Design the front end of a two-port valve cartridge, 2,000 a year, that guides and seats the poppet and passes mineral oil, 315 bar and 25 l/min, between port A at the cavity's bottom and port B. Forward from the pilot seat's flange, the sleeve has an 18 mm bore to 13.8 mm and M20x1 from 17 to 25; the manifold is 25 H8 to 35 and 18 H8 to 46, with port B's side bore between 22 and 34. The pilot seat's sealed 8.96 mm spigot enters 12 mm; the 8.98 mm poppet lies from 14 to 37, opens 2 mm rearward and shuts with a 90 degree cone, 5.6 mm at its tip, on half its area; two 2.5 x 6 mm check valves, under a gallery of 6.7 mm radius, drain to A and B; a tool in port A tightens it to 30 N m.

The poppet must meet its seat squarely, so guide and seat are one part, turned from quenched and tempered 42CrMo4 and ground in one holding. The 9 mm bore leaves the poppet 0.02 mm of play. The seat, nitrided against wear, is a 45 degree land from 6.1 to 6.6 mm, about half the poppet's area.

Four 5 mm cross holes give port B 79 mm2, and the 15 mm neck lets oil from the side bore reach them all. From the check valves run two 1.4 mm drains: one passes between the cross holes to the tip, the other ends in a cross hole. Neck and bore leave them walls of only 0.8 mm, so they are gun-drilled.

315 bar on the 18 mm tip is 8.0 kN, about 160 MPa over the 50 mm2 left between the cross holes. Two grooves for O-rings with backup rings seal sleeve and manifold. Port A is also a socket for a key of 8.

CAD program (build123d, mm):

```python
"""Nose. The tip goes into the cavity's 18 H8 step. A key in port A tightens nose and sleeve together, to 30 N m. stock: left for grinding."""

from math import radians, tan
from build123d import *

FIT = 0.04  # spigots and seal lands
EDGE = 0.3  # broken edges
SHORT_LEAD_IN = (0.3, 0.8)
DRILL_ANGLE = 118
THREAD_EDGE = 0.6
TIP_D = 18
POPPET_D = 9
TIP_RING = (15, 1.8)
SQUEEZE = 0.2
BULGE = 0.6
BACKUP_T = 1.2
CARTRIDGE_THREAD = 20
NOSE_L, NECK_D, NECK_AT, TIP_AT = 44.5, 15, 24.5, 36.5
CROSS_D = 5
CROSS_AT = 33
CROSS_N = 4
TIP_GROOVE_AT = 38
NOSE_GROOVE_AT, NOSE_THREAD_AT = 8, 18
SEAT_D, SEAT_LAND, SEAT_AT = 6.1, 0.25, 36.5  # half of the poppet's area, so that either port lifts it
KEY_FLATS, KEY_DEPTH, PORT_D, PORT_DEPTH = 8.1, 4, 8.2, 5  # for an ISO 2936 key of 8
DRAIN_D, DRAIN_R, DRAINS = 1.4, 6, {45: NOSE_L, 180: CROSS_AT}  # angle and depth, to A and to B
CHECK_D = 2.5
CHECK_R = 6.5
CHECK_POCKET = 6.8
UP = (Align.CENTER, Align.CENTER, Align.MIN)


def rod(d, z0, z1, mode=Mode.ADD):
    with Locations((0, 0, z0)):
        Cylinder(d / 2, z1 - z0, align=UP, mode=mode)


def bore(d, z0, z1):
    rod(d, z0, z1, Mode.SUBTRACT)


def turned(*corners, mode=Mode.ADD):
    """Revolves a half section, given as (diameter, z)."""
    with BuildSketch(Plane.XZ) as half:
        with BuildLine():
            Polyline([(d / 2, z) for d, z in corners], close=True)
        make_face()
    revolve(half.sketch, Axis.Z, mode=mode)


def groove(d, root, z, width):
    turned((root, z), (d + 1, z), (d + 1, z + width), (root, z + width), mode=Mode.SUBTRACT)


def drill_point(d, angle=DRILL_ANGLE):
    return d / 2 / tan(radians(angle / 2))


def countersink(d, mouth, angle=90):
    with Locations((0, 0, mouth - drill_point(d, angle))):
        Cone(0, d / 2, drill_point(d, angle), align=UP, mode=Mode.SUBTRACT)


def blind_hole(d, mouth, depth):
    bore(d, mouth - depth, mouth)
    countersink(d, mouth - depth, DRILL_ANGLE)


def hex_socket(flats, mouth, depth):
    with BuildSketch(Plane.XY.offset(mouth)) as s:
        RegularPolygon(flats / 2, 6, major_radius=False)
    extrude(s.sketch, -depth, mode=Mode.SUBTRACT)


def rim(part, d, z):
    return part.edges().filter_by(GeomType.CIRCLE).filter_by(lambda e: abs(2 * e.radius - d) < 1e-3 and abs(e.arc_center - Vector(0, 0, z)) < 1e-3)


def bevel(part, d, z, across=EDGE, along=None):
    """Chamfers the round edge of diameter d at z."""
    edge = rim(part, d, z)[0]
    face = next(f for f in part.faces().filter_by(Plane.XY) if edge in f.edges())
    chamfer(edge, across, along or across, reference=face)


def seal_root(d, ring):
    return max(round(d - 2 * ring[1] * (1 - SQUEEZE), 1), ring[0])


def seal_groove(d, ring, z, backups):
    """Land, root, start and width of the groove for an O-ring and its backup rings."""
    return d, seal_root(d, ring), z, ring[1] + BULGE + backups * BACKUP_T


NOSE_GROOVE, TIP_GROOVE = (seal_groove(TIP_D, TIP_RING, z, 2) for z in (NOSE_GROOVE_AT, TIP_GROOVE_AT))
CHECKS = [Rot(0, 0, angle) * Pos(CHECK_R, 0) for angle in DRAINS]
stock = 0

land, guide = TIP_D - FIT + stock, POPPET_D - stock
with BuildPart() as p:
    rod(land, 0, NOSE_THREAD_AT)
    rod(CARTRIDGE_THREAD, NOSE_THREAD_AT, NECK_AT)
    rod(NECK_D, NECK_AT, TIP_AT)
    rod(land, TIP_AT, NOSE_L)
    bore(guide, 0, SEAT_AT)
    bore(SEAT_D, SEAT_AT, NOSE_L)
    blind_hole(PORT_D, NOSE_L, PORT_DEPTH)  # port A
    groove(*NOSE_GROOVE)
    groove(*TIP_GROOVE)
    bevel(p, CARTRIDGE_THREAD, NOSE_THREAD_AT, THREAD_EDGE)
    bevel(p, guide, 0, *SHORT_LEAD_IN)
    bevel(p, SEAT_D, SEAT_AT, SEAT_LAND - stock / 2)
    for z in (0, NOSE_L):
        bevel(p, land, z)
    hex_socket(KEY_FLATS, NOSE_L, KEY_DEPTH)
    with Locations((0, 0, CROSS_AT)), PolarLocations(0, CROSS_N):  # port B
        Cylinder(CROSS_D / 2, NECK_D, rotation=(0, 90, 0), align=UP, mode=Mode.SUBTRACT)
    with Locations(*CHECKS), Locations(Rot(180, 0, 0)):
        blind_hole(CHECK_D, 0, CHECK_POCKET)
    for angle, depth in DRAINS.items():
        with PolarLocations(DRAIN_R, 1, angle):
            bore(DRAIN_D, 0, depth)

result = p.part
```
